Design the bottom of a 310 litre tank for spray chemicals on a tracked machine. Its inside is 832 mm wide from the rear wall to 843 mm ahead of it; it then narrows to 518 mm at 1,073 mm ahead and 33 mm higher, where the tank's front rises upright for another 135 mm to meet the roof plate. Side plates join along all the outer edges. It rests on cross members with up to 370 mm between them, under 408 mm of liquid. A round sump, 108 mm outside with a 2 mm wall, hangs from it on the centreline 508 mm ahead of the rear wall, and a dry air shaft stands on it against that wall, 90 mm long inside and from 84 to 316 mm right of the centreline, open to below. 200 a year.

Floor, rising chin and upright front are one sheet, folded by 8 and 82 degrees. Three separate plates would add two seams right across the wettest part of the tank.

The sheet is 2 mm stainless 304, which most spray chemicals don't attack and which TIG welds well. Chlorides, such as calcium chloride, can pit it, so the tank must be rinsed after them. The liquid presses with 4 kPa. A strip that spans 370 mm then sees 0.004 x 370² / 8 = 68 N mm per mm of width, or 103 MPa, about half the steel's yield.

The sump's hole is 104 mm, the bore of its tube, so the tube butts on the underside and leaves no ledge to hold liquid. The air opening is 80 x 224 mm with rounded corners. It leaves a rim of 4 to 6 mm inside the shaft's walls, on which they are welded.

Laser and press brake need no tool for 200 a year. The outer edges are broken by 0.3 mm, while the inner ones stay sharp for the weld's root.

The part in OpenSCAD (millimetres):

```openscad
// Tank floor. x points to the rear, y to the right and z up from the ground; the rear wall's inside is at x = -2, the floor's upper face at z = 355.

$fn = 96;
eps = 0.01;

EDGE = 0.3; // cut edges of the large outer sheets and tubes are broken by this much
DECK_Z = 353;
SKIN = 2;
TANK_REAR = -SKIN;
FLOOR_Z = DECK_Z + SKIN;
WAIST_Y = 416;
WAIST_X = -845;
LIP = [-1075, 259, 523];
CHIN = [-1075, 259, 388];
KEEL = [WAIST_X, WAIST_Y, FLOOR_Z];
FLOOR_END = [TANK_REAR, WAIST_Y, FLOOR_Z];
SUMP_X = -510;
SUMP_D = 108;
DUCT_X = -92;
DUCT_Y = [84, 316];

// The sloping facet between keel and chin, and where its bends begin
slope = atan2(CHIN.z - KEEL.z, KEEL.x - CHIN.x);
slope_length = norm([KEEL.x - CHIN.x, CHIN.z - KEEL.z]);
keel_setback = SKIN * tan(slope / 2);
chin_setback = SKIN * tan((90 - slope) / 2);
slope_end = slope_length - chin_setback;

// Half the width of the sloping facet at a distance u from the keel
function half_width(u) = KEEL.y + (CHIN.y - KEEL.y) * u / slope_length;

// Frame of a facet: x from corner a to corner b, z outward
module on_facet(a, b) {
    translate([a.x, 0, a.z])
        rotate([0, atan2(a.z - b.z, b.x - a.x), 0])
            children();
}

// Side view of the sheet, bent to an inner radius of SKIN
module section() {
    module core() {
        offset(delta = -SKIN)
            polygon([
                [FLOOR_END.x + 20, FLOOR_END.z],
                [KEEL.x, KEEL.z],
                [CHIN.x, CHIN.z],
                [LIP.x, LIP.z + 20],
                [FLOOR_END.x + 20, LIP.z + 20]
            ]);
    }
    intersection() {
        difference() {
            offset(r = 2 * SKIN) core();
            offset(r = SKIN) core();
        }
        translate([LIP.x - 10, DECK_Z - 10])
            square([TANK_REAR - LIP.x + 10, LIP.z - DECK_Z + 10]);
    }
}

// What is cut off the right side, in front of the floor
module side_cut() {
    waist = half_width(keel_setback);
    translate([KEEL.x + keel_setback - 10, waist, DECK_Z - 10])
        cube([10, 20, 30]);
    on_facet(KEEL, CHIN)
        translate([0, 0, -200])
            linear_extrude(210)
                polygon([
                    [keel_setback, waist],
                    [slope_end, half_width(slope_end)],
                    [slope_end, CHIN.y],
                    [slope_length + 50, CHIN.y],
                    [slope_length + 50, WAIST_Y + 20],
                    [keel_setback, WAIST_Y + 20]
                ]);
}

// Along the straight outer edges of a facet, which lies to the left of the path;
// each break stops 1 mm short of the corners
module break_edges(path) {
    for (i = [0 : len(path) - 2]) {
        way = path[i + 1] - path[i];
        translate([path[i].x, path[i].y, SKIN])
            rotate(atan2(way.y, way.x))
                translate([1, 0, 0])
                    rotate([90, 0, 90])
                        linear_extrude(norm(way) - 2)
                            polygon(EDGE * [[2, 1], [-1, -2], [-1, 1]]);
    }
}

module break_outer_edges() {
    floor_end = FLOOR_END.x - KEEL.x - keel_setback;
    on_facet(FLOOR_END, KEEL)
        break_edges([
            [floor_end, WAIST_Y], [0, WAIST_Y],
            [0, -WAIST_Y], [floor_end, -WAIST_Y]
        ]);

    on_facet(KEEL, CHIN) {
        break_edges([
            [keel_setback, -half_width(keel_setback)],
            [slope_end, -half_width(slope_end)]
        ]);
        break_edges([
            [slope_end, half_width(slope_end)],
            [keel_setback, half_width(keel_setback)]
        ]);
    }

    nose = LIP.z - CHIN.z;
    on_facet(CHIN, LIP)
        break_edges([
            [chin_setback, -LIP.y], [nose, -LIP.y],
            [nose, LIP.y], [chin_setback, LIP.y]
        ]);
}

module duct_opening(r = 8) {
    translate([DUCT_X + 4, DUCT_Y[0] + 4, DECK_Z - eps])
        linear_extrude(SKIN + 2 * eps)
            offset(r = r) offset(delta = -r)
                square([TANK_REAR - 6 - DUCT_X - 4, DUCT_Y[1] - DUCT_Y[0] - 8]);
}

difference() {
    rotate([90, 0, 0])
        linear_extrude(2 * WAIST_Y, center = true)
            section();

    side_cut();
    mirror([0, 1, 0]) side_cut();

    translate([SUMP_X, 0, DECK_Z - eps])
        cylinder(d = SUMP_D - 2 * SKIN, h = SKIN + 2 * eps, $fn = 240);
    duct_opening();
    break_outer_edges();
}
```
